The front of a rail-mounted meter needs a face that carries the markings and covers a touch field. Positions in mm from the middle of the front, x right and y up.

- It lies in a recess 48.4 x 41.4, corner radius 1.5, depth 0.25, and must not stand proud.
- A network jack, 16 x 16.6, comes through at (-13.8, -8.9).
- Five light tips, each 1.5 x 1.1, end just behind it: at x 6.7 and 8.9 on y 15.6, the same on y 12.5, and at (11.6, -2.3). Each must read as a separate light.
- A finger is sensed at (11.6, 4) through the closed surface.
- Indoor panel, -20 to +50 °C, wiped and touched now and then. 100,000 a year.

Polyester film takes print and wiping, and it doesn't disturb capacitive sensing, so the touch field needs no opening and no moving key.

The film is 0.175 mm thick and lies on a 0.05 mm layer of adhesive: together that is 0.225 mm, and the face lies 0.025 mm below the rim. A 0.25 mm film fills the recess alone, and the adhesive under it makes it stand 0.05 mm proud, which the brief rules out. Its outline is 48 x 41 mm, which leaves 0.2 mm all round for sticking it down by hand or machine. The corners have a 1.3 mm radius, so they don't lift as sharp ones would.

The jack's window is 16.6 x 17.2 mm, 0.3 mm clear on each side. Each light has its own 1.5 x 1.1 mm window; between neighbours at least 0.7 mm of dark film remains, which keeps them apart to the eye.

Windows this small are hard on a steel-rule die, so a laser cuts the outline and all openings in one pass.

The model, in build123d:

```python
"""Overlay."""

from build123d import *

PLAY = 0.2
OVERLAY_W, OVERLAY_H, OVERLAY_R, OVERLAY_T = 48, 41, 1.3, 0.175  # film alone; 0.05 of adhesive goes under it
LIGHT_ROWS, LIGHT_PITCH = [(7.8, 15.6), (7.8, 12.5)], 2.2
RADIO_LIGHT = (11.6, -2.3)
LIGHTS = [(x + side * LIGHT_PITCH / 2, y) for x, y in LIGHT_ROWS for side in (-1, 1)] + [RADIO_LIGHT]
LIGHT_W, LIGHT_H, _ = LIGHT_WINDOW = (1.5, 1.1, 0.2)
JACK_AT = (-13.8, -8.9)
JACK_W = 16
JACK_H = 16.6
JACK_WINDOW = (JACK_W + 3 * PLAY, JACK_H + 3 * PLAY, 0.3)

with BuildPart() as overlay:
    with BuildSketch():
        RectangleRounded(OVERLAY_W, OVERLAY_H, OVERLAY_R)
        with Locations(JACK_AT):
            RectangleRounded(*JACK_WINDOW, mode=Mode.SUBTRACT)
        with Locations(*LIGHTS):
            RectangleRounded(*LIGHT_WINDOW, mode=Mode.SUBTRACT)
    extrude(amount=OVERLAY_T)

result = overlay.part
```
